Folding propeller blade for a small quadcopter, for the rotors that turn counter-clockwise; two make a rotor. Need: 400,000 a year.

Measured from the shaft's axis and the pivot's mid-plane:

- The blade hangs on a 1.0 mm steel pin at 3 mm from the shaft, in a slot 2.2 mm high between two discs of 8.4 mm.
- An M2 screw runs up the shaft's axis.
- Two columns between the discs start 1.3 mm to each side of the line through the pins. The blade must still fold at least 88° one way and 79° the other.
- Each rotor must lift 0.53 N in hover and 0.8 N at 9,600 rpm. Top speed is 10,700 rpm.
- The next rotor's shaft is 147 mm away.
- A fixed lug lies under the tip's path, 53 mm from the shaft and beyond. Its highest point is 3.3 mm below the mid-plane. A drooping blade at rest must clear it.
- The blade will strike grass and walls.

A blade that hits things should bend before it breaks, so I mould it in PA6.

The tip is at 61.2 mm: a large disc for low hover power, with 24.6 mm left to the next rotor. The chord grows to 16 mm near 27 mm radius and narrows to a pointed tip. The pitch is about 13° at mid-span.

The eye is 3.6 mm across and 2.0 mm thick, with a 1.15 mm bore. Its back is flat, 1.6 mm from the pin's axis, which leaves 0.4 mm to the screw for the gate's scar. The neck is 2.5 mm wide, which lets the blade fold almost 90° each way before it meets a column.

At 10,700 rpm the 0.7 g blade pulls 0.0007 x 0.030 x 1,120² = 26 N. The neck, 2.5 x 1.1 mm, then carries about 9.5 MPa. The peak at the bore is higher and needs a spin test.

The 0.2 mm of end play lets the resting blade droop 4.1°. Beyond the neck it is moulded rising 6.5°, so it clears the lug by about 2.4 mm.

The part in CadQuery (millimetres):

```python
"""Blade A."""

import math
import cadquery as cq

SIDES = (1, -1)
BLADE_PIVOT = 3
EYE_D = 3.6
EYE_T = 2
EYE_BORE, EYE_BACK = 1.15, 1.6  # the eye's back is flat, so that the scar of its gate clears the screw
BLADE = [(3.5, 1.25, -1.25, 0, 0, 1.15, 0), (6, 1.3, -1.3, 0, 0, 1.15, 0), (7.8, 1.9, -1.8, 0.15, -0.3, 1.2, 0.1), (9.6, 3.5, -3.6, 0.4, -1, 1.2, 0.35), (11.5, 5.1, -5.5, 0.6, -1.7, 1.2, 0.6),
         (15, 6.6, -7.4, 0.6, -2.7, 1.2, 0.9), (20, 7.6, -8.3, 0.4, -3.5, 1.1, 1.1), (27, 7.7, -8.3, -0.1, -3.8, 1, 1.1), (35, 7.3, -7.6, -0.6, -3.9, 1, 1),
         (44, 6.2, -6.4, -1.15, -3.7, 0.9, 0.85), (52, 4.8, -4.7, -1.6, -3.4, 0.8, 0.6), (57, 3.7, -3.6, -1.9, -3.2, 0.8, 0.45), (61.4, 2.5, -2.4, -2.2, -3.05, 0.7, 0.3)]
BLADE_EDGE, BLADE_TIP = 0.6, (61.2, 2.1, 25)  # the tip: its radius from the shaft, its rounding, and its half angle
BLADE_CONE, NECK_END = 6.5, 7.8  # beyond its neck it is moulded rising, so that its tip clears the hinge's lug as it hangs


def lean(height, draft):
    return abs(height) * math.tan(math.radians(draft))


def blade_station(r):
    """The blade's section at a radius as it is moulded, on a smooth curve through the table."""
    rows = [(at, lead, trail, *(z + lean(max(at - NECK_END, 0), BLADE_CONE) for z in heights), thick, camber) for at, lead, trail, *heights, thick, camber in BLADE]
    k = max(min(sum(row[0] <= r for row in rows) - 1, len(rows) - 2), 0)
    a, b, before, after = rows[k], rows[k + 1], rows[max(k - 1, 0)], rows[min(k + 2, len(rows) - 1)]
    h = b[0] - a[0]
    t = (r - a[0]) / h
    return [(1 + 2 * t) * (1 - t) ** 2 * a[i] + t * (1 - t) ** 2 * h * (b[i] - before[i]) / (b[0] - before[0])
            + t * t * (3 - 2 * t) * b[i] + t * t * (t - 1) * h * (after[i] - a[i]) / (after[0] - a[0]) for i in range(len(a))]


BLADE_RADII = [BLADE[0][0] + (BLADE[-1][0] - BLADE[0][0]) * (k / 19) ** 1.5 for k in range(20)]


def blade_foil():
    """The counter-clockwise blade, from its pivot along +x."""
    sections = []
    for r, lead, trail, z_lead, z_trail, thick, camber in map(blade_station, BLADE_RADII):
        x, edge = r - BLADE_PIVOT, max(BLADE_EDGE, thick - (lead - trail - 3) / 4 - 0.2)
        faces = [[cq.Vector(x, lead, z_lead + s * edge / 2), cq.Vector(x, (lead + trail) / 2, (z_lead + z_trail + s * thick) / 2 + camber), cq.Vector(x, trail, z_trail + s * edge / 2)] for s in SIDES]
        sections.append(cq.Wire.assembleEdges([
            cq.Edge.makeSpline(faces[0], parameters=[0, 1, 2]), cq.Edge.makeLine(faces[0][2], faces[1][2]),
            cq.Edge.makeSpline(faces[1][::-1], parameters=[0, 1, 2]), cq.Edge.makeLine(faces[1][0], faces[0][0])]))
    reach, radius, angle = BLADE_TIP
    point = reach - BLADE_PIVOT + radius / math.sin(math.radians(angle)) - radius
    shears = (
        cq.Workplane("XY")
        .polyline([(0, -lean(point, angle)), (point, 0), (0, lean(point, angle))])
        .close()
        .extrude(9, both=True)
        .edges(">X")
        .fillet(radius)
    )
    return cq.Workplane(obj=cq.Solid.makeLoft(sections)).intersect(shears)


def make_blade_a():
    """Turns counter-clockwise; its origin is the middle of its eye."""
    half_back = math.sqrt((EYE_D / 2) ** 2 - EYE_BACK ** 2)
    eye = (
        cq.Workplane("XY")
        .moveTo(-EYE_BACK, -half_back)
        .threePointArc((EYE_D / 2, 0), (-EYE_BACK, half_back))
        .close()
        .extrude(EYE_T / 2, both=True)
    )
    bore = cq.Workplane("XY").circle(EYE_BORE / 2).extrude(EYE_T, both=True)
    return blade_foil().union(eye).cut(bore)


result = make_blade_a()
```
